Background: the first segment of a robot finger is a bare metal carrier with a gearmotor. It needs a skin. Origin at the base pivot, x across, y to the back, z to the tip; 600 a year.

- The carrier is 14.4 mm wide, its back at y = 14.5. From y = 11.9 to the back it is only 12 mm wide. Round both pivots the flanges of its bushes, 7.2 mm across, stand out to x = ±7.8. The gearmotor's front lies at y = -1.5, from z = 15 to 39.
- Fixing: two M1.6 threads in each side of the carrier (x = ±7.2), at y = 10.3, z = 48 and 52.
- The finger bends 90° at the base. In a fist the fixed knuckle block reaches z = 12.7 in front of the carrier, and its round neck z = 13.6 in the middle.
- The next segment turns 100° about y = 3.5, z = 49.5.
- The base pin is drawn sideways for service; its screw heads are 4 mm across.
- Fingers stand 22 mm apart, so 21 mm is the greatest width.
- Gripped objects press on the front, with up to 25 N, and must not push the skin in.
- It goes on from the tip end before the next segment is fitted.

I make it a one-piece sleeve, printed in PA12 and painted. Two half shells would need a seam and more screws in a finger that has no room for them. It is eight-sided, 18 mm wide, with 1 mm walls.

A 1 mm wall alone would bend under a grip. Two pads inside, 5 mm wide and 16 mm long, end 0.2 mm from the gearmotor and from the carrier's back, so the force goes into metal after a small give.

At the top two ears lie against the carrier. They have 0.05 mm of play, which the screws draw shut, and 1.05 mm of nylon under the heads. The heads sit in a slot, so they stay within the 18 mm width. Toward the back, where the side slopes in, their edges still stand up to 0.4 mm out of the surface.

The front wall starts at z = 13, and at 15.6 under an arch in the middle, past the knuckle block in a fist. The sides reach lower and cover the pivot, with 4.6 mm holes through which the pin's screws and the pin come out. The upper edge is cut away front and back for the turning tip.

The part in CadQuery (millimetres):

```python
"""Finger cover."""

import cadquery as cq

MIDDLE_Y, MIDDLE_Z = 3.5, 49.5  # a digit's second pivot, in its proximal segment
FINGER_ROWS = [(-6, 9, -7.2, -4.8, 9.5, 17.2, 6.8, 7), (56, 9, -5.2, -2.8, 9.5, 16.4, 6.8, 7)]
DIGIT_WALL = 1
DIGIT_BLEND = 2.2
FINGER_FOOT = [(-8.5, 13, 0), (-4.7, 13, 0), (-4.7, -4.4, 4.5), (4, -4.4, 12), (19.5, -1, 0)]
COVER_TOP = [(14, -11.1, 0), (12.5, -5.3, 0), (9.6, -5.3, 2), (9.6, 5.3, 2.5), (4.4, 5.3, 2.5), (4.4, -7.9, 0), (-6.6, -7.9, 0), (-7.9, -11.4, 0), (-12, -11.4, 0)]
COVER_NOTCH = (6.5, 9.1)
EAR_Y, EAR_Z, EAR_SLOT, EAR_FLOOR = 6.8, (2.5, -1.5), 3.6, 8.3  # the two screws in each ear, from the second pivot
PAD_HALF, PAD_Z, EAR_ROOT_Z = 2.5, (18, 34), 36.5  # pads inside a cover pass the grasp's force to the gearmotor and the spine
HEAD_HOLE = 4.6
EAR_HOLE = 2
PRINT_PLAY = 0.2
CLAMP_PLAY = 0.05
FORK_OUT = 7.2
N20_THICK = 10
SPINE_BACK = 14.5
LUG_FRONT = 8


def block(x, y, z):
    """A box between the given pairs of faces."""
    size = [abs(b - a) for a, b in (x, y, z)]
    return cq.Workplane("XY").box(*size, centered=False).translate((min(x), min(y), min(z)))


def digit_section(z, half, front, side_front, side_back, back, half_front, half_back, blend, wall):
    """The eight-sided outline of a digit at height z, set in by wall."""
    right = [(half_front, front), (half, side_front), (half, side_back), (half_back, back)]
    points = right + [(-x, y) for x, y in reversed(right)]
    section = cq.Wire.makePolygon([cq.Vector(x, y, z) for x, y in points], close=True)
    if wall:
        section = section.offset2D(-wall, "intersection")[0]
    return section.fillet2D(blend - wall, section.Vertices())


def digit_body(rows, blend, wall=0.0):
    """A digit's outer body, or with wall the room in it, which runs out at the lower end."""
    sections = [digit_section(z - wall / 4 * (k == 0), *sizes, blend, wall) for k, (z, *sizes) in enumerate(rows)]
    return cq.Workplane(obj=cq.Solid.makeLoft(sections))


rows = FINGER_ROWS
foot = FINGER_FOOT
pivot = (0, 0)

ears = [(MIDDLE_Y + EAR_Y, MIDDLE_Z + z) for z in EAR_Z]

corners = foot + [(MIDDLE_Y + y, MIDDLE_Z + z, r) for y, z, r in COVER_TOP]
side_view = (
    cq.Workplane("YZ", origin=(-15, 0, 0))
    .polyline([(y, z) for y, z, _ in corners])
    .close()
    .moveTo(*pivot)
    .circle(HEAD_HOLE / 2)
    .extrude(30)
)
for y, z, radius in corners:
    if radius:
        side_view = side_view.edges(cq.selectors.NearestToPointSelector((0, y, z))).fillet(radius)

room = digit_body(rows, DIGIT_BLEND, DIGIT_WALL)
for side in (1, -1):
    for play, start in ((CLAMP_PLAY, ears[1][1] - 2.5), (PRINT_PLAY, EAR_ROOT_Z)):  # the ear and its root are thicker
        room = room.cut(block((side * (FORK_OUT + play), side * 15), (LUG_FRONT - 0.5, 20), (start, 60)))
for span in ((-20, MIDDLE_Y - N20_THICK / 2 - PRINT_PLAY), (SPINE_BACK + PRINT_PLAY, 20)):
    room = room.cut(block((-PAD_HALF, PAD_HALF), span, PAD_Z))

notch_radius, notch_z = COVER_NOTCH
notch = (
    cq.Workplane("XZ", origin=(0, foot[1][0] + 0.4, notch_z))
    .circle(notch_radius)
    .extrude(10)
    .intersect(block((-9, 9), (-20, 0), (foot[1][1] - 1, 30)))
)

cover = digit_body(rows, DIGIT_BLEND).intersect(side_view).cut(room).cut(notch)
for side in (1, -1):
    ear_floor = cq.Workplane("YZ", origin=(side * EAR_FLOOR, 0, 0))
    slot = (
        ear_floor.center(ears[0][0], (ears[0][1] + ears[1][1]) / 2)
        .slot2D(EAR_Z[0] - EAR_Z[1] + EAR_SLOT, EAR_SLOT, 90)
        .extrude(side * 3)
    )
    holes = (
        cq.Workplane("YZ", origin=(side * EAR_FLOOR, 0, 0))
        .pushPoints(ears)
        .circle(EAR_HOLE / 2)
        .extrude(-side * 2)
    )
    cover = cover.cut(slot).cut(holes)

result = cover
```
